A small strain wave gear turns a robot's link through this rotating flange. It joins the gear's thin cup to the link and runs directly on the output bearing's rollers. Heights count from the link's face.

- Link: six M4 screws on a 23 mm circle, 11 mm centring spigot, O-ring 29 x 0.5 mm against its flat face.
- Lip seal for a 31 mm shaft, from 0.7 to 4.7 mm.
- Rollers: 36, each 3 x 2.9 mm, alternating at 45 degrees, on a 35 mm circle at 9.5 mm. Outer ring bore 35.6 mm.
- Cup: boss 23 mm across and 2.4 mm thick, seated at 12.5 mm; its diaphragm starts at 14.5 mm and must stay free. Six M4 screws on a 17 mm circle, midway between the link's. Six 2.5 x 6 mm dowels on 15.2 mm, in line with the link's, end 0.4 mm below the cup's floor.
- An 11 mm spigot from the cup side centres the cup.
- Peak torque 36 N·m, axial load 3,000 N.
- 3,000 a year.

Since the rollers run on the flange itself, it is made of 100Cr6: turned, drilled and tapped, then hardened at the track and ground. The V track has a relief at its root for the wheel. Its rim is 34.4 mm across, which leaves 0.6 mm to the outer ring.

One 11 mm bore runs right through, so link and cup are centred on the same surface. The link's M4 threads are blind, 8 mm deep. The cup's go right through.

The dowel seats are 4 mm deep, which puts the 6 mm pins 0.4 mm below the cup's floor. They are reamed together with the cup's holes, so all six share the load. A 2.1 mm hole behind each lets the pin be knocked out.

The rim stands 0.8 mm above the cup's seat and slopes away from the boss. It still leaves 1.2 mm to the diaphragm. A step 0.4 mm high holds the 0.5 mm O-ring, which the link squeezes by a fifth.

The part in CadQuery (millimetres):

```python
"""Output flange 14. The bearing's inner ring; z = 0 is the output face."""

import math
import cadquery as cq

EDGE = 0.3  # lead-in chamfer
FINE_EDGE = 0.15
PITCH = {2: 0.4, 3: 0.5, 4: 0.7, 5: 0.8}  # ISO 261 coarse
RING_STRETCH = 0.2  # on the diameter: keeps an O-ring on its seat until the host's plate squeezes it
DRILL_PAST = 2.5  # pitches of drilled hole under a blind thread
TRACK_Z = 9.5  # roller centres
ROLLER_D = 3  # a full complement
ROLLER_PRELOAD = 0.002  # set by the grade of the rollers
TRACK_HALF = (ROLLER_D - ROLLER_PRELOAD) / math.sqrt(2)  # half the diagonal of the square track
RING_GAP = 0.6  # between inner and outer ring
RELIEF_W = 0.6  # grinding relief in the root of each V
RELIEF_DEPTH = 0.2
BOSS_Z = 12.5  # seat of the flexspline
RIM_Z = 13.3
LAND_Z = 5.5  # end of the seal land
OUTPUT_HOLES = 6  # as many cup screws and dowels, which carry the torque together
DOWEL_D = 2.5  # H7, reamed through cup and finished flange together, on a mandrel in their bores; the two are marked and stay a pair
DOWEL_L = 6
DOWEL_PCD = 15.2
DOWEL_DROP = 0.4  # below the clamp ring, which traps it
KNOCK_OUT_D = 2.1  # behind each dowel
BOSS_R = 1

# What differs between the frame sizes
track_d = 35
land_d = 31
output_ring_bore = 29
output_step_h = 0.4
output_bore = 11
output_pcd = 23
output_screw = 4
output_tap_depth = 8
boss_d = 23
boss_t = 2.4
cup_pcd = 17

output_face_d = output_ring_bore + RING_STRETCH
dowel_seat = DOWEL_L + DOWEL_DROP - boss_t

# Hole circles: diameter, count, first angle
output_holes = (output_pcd, OUTPUT_HOLES, 0)
dowel_holes = (DOWEL_PCD, OUTPUT_HOLES, 0)
cup_holes = (cup_pcd, OUTPUT_HOLES, 180 / OUTPUT_HOLES)


def holes(circle, d, z, depth):
    """The holes of a hole circle, from height z."""
    pcd, count, first = circle
    return (
        cq.Workplane("XY", origin=(0, 0, z))
        .polarArray(pcd / 2, first, 360, count)
        .circle(d / 2)
        .extrude(depth)
    )


def mouths(body, d, z):
    """The edges of the holes of diameter d at height z."""
    return body.edges("%CIRCLE").filter(
        lambda e: math.isclose(2 * e.radius(), d, abs_tol=1e-6)
        and math.isclose(e.Center().z, z, abs_tol=1e-6)
    )


bore_r, face_r, land_r = output_bore / 2, output_face_d / 2, land_d / 2
root_r = track_d / 2 - TRACK_HALF
rim_r = (track_d - RING_GAP) / 2
flank = TRACK_HALF - RING_GAP / 2
seat_r = boss_d / 2 + BOSS_R

flange = (
    cq.Workplane("XZ")
    .polyline([
        (bore_r, EDGE),
        (bore_r + EDGE, 0),
        (face_r, 0),
        (face_r, output_step_h),
        (land_r - EDGE, output_step_h),
        (land_r, output_step_h + EDGE),
        (land_r, LAND_Z),
        (rim_r - EDGE, LAND_Z),
        (rim_r, LAND_Z + EDGE),
        (rim_r, TRACK_Z - flank),
        (root_r + RELIEF_W / 2, TRACK_Z - RELIEF_W / 2),
        (root_r - RELIEF_DEPTH, TRACK_Z - RELIEF_W / 2),
        (root_r - RELIEF_DEPTH, TRACK_Z + RELIEF_W / 2),
        (root_r + RELIEF_W / 2, TRACK_Z + RELIEF_W / 2),
        (rim_r, TRACK_Z + flank),
        (rim_r, RIM_Z - EDGE),
        (rim_r - EDGE, RIM_Z),
        (seat_r + 2 * (RIM_Z - BOSS_Z), RIM_Z),
        (seat_r, BOSS_Z),
        (bore_r + EDGE, BOSS_Z),
        (bore_r, BOSS_Z - EDGE),
    ])
    .close()
    .revolve(360, (0, 0, 0), (0, 1, 0))
)

pitch = PITCH[output_screw]
# Blind threads for the load
flange = flange.cut(holes(output_holes, output_screw, 0, output_tap_depth))
flange = flange.cut(holes(output_holes, output_screw - pitch, output_tap_depth, DRILL_PAST * pitch))
# Through threads and dowel seats for the flexspline
flange = flange.cut(holes(cup_holes, output_screw, 0, BOSS_Z))
flange = flange.cut(holes(dowel_holes, KNOCK_OUT_D, 0, BOSS_Z))
flange = flange.cut(holes(dowel_holes, DOWEL_D, BOSS_Z, -dowel_seat))
flange = mouths(flange, output_screw, 0).chamfer(EDGE)
flange = mouths(flange, DOWEL_D, BOSS_Z).chamfer(FINE_EDGE)

result = flange
```
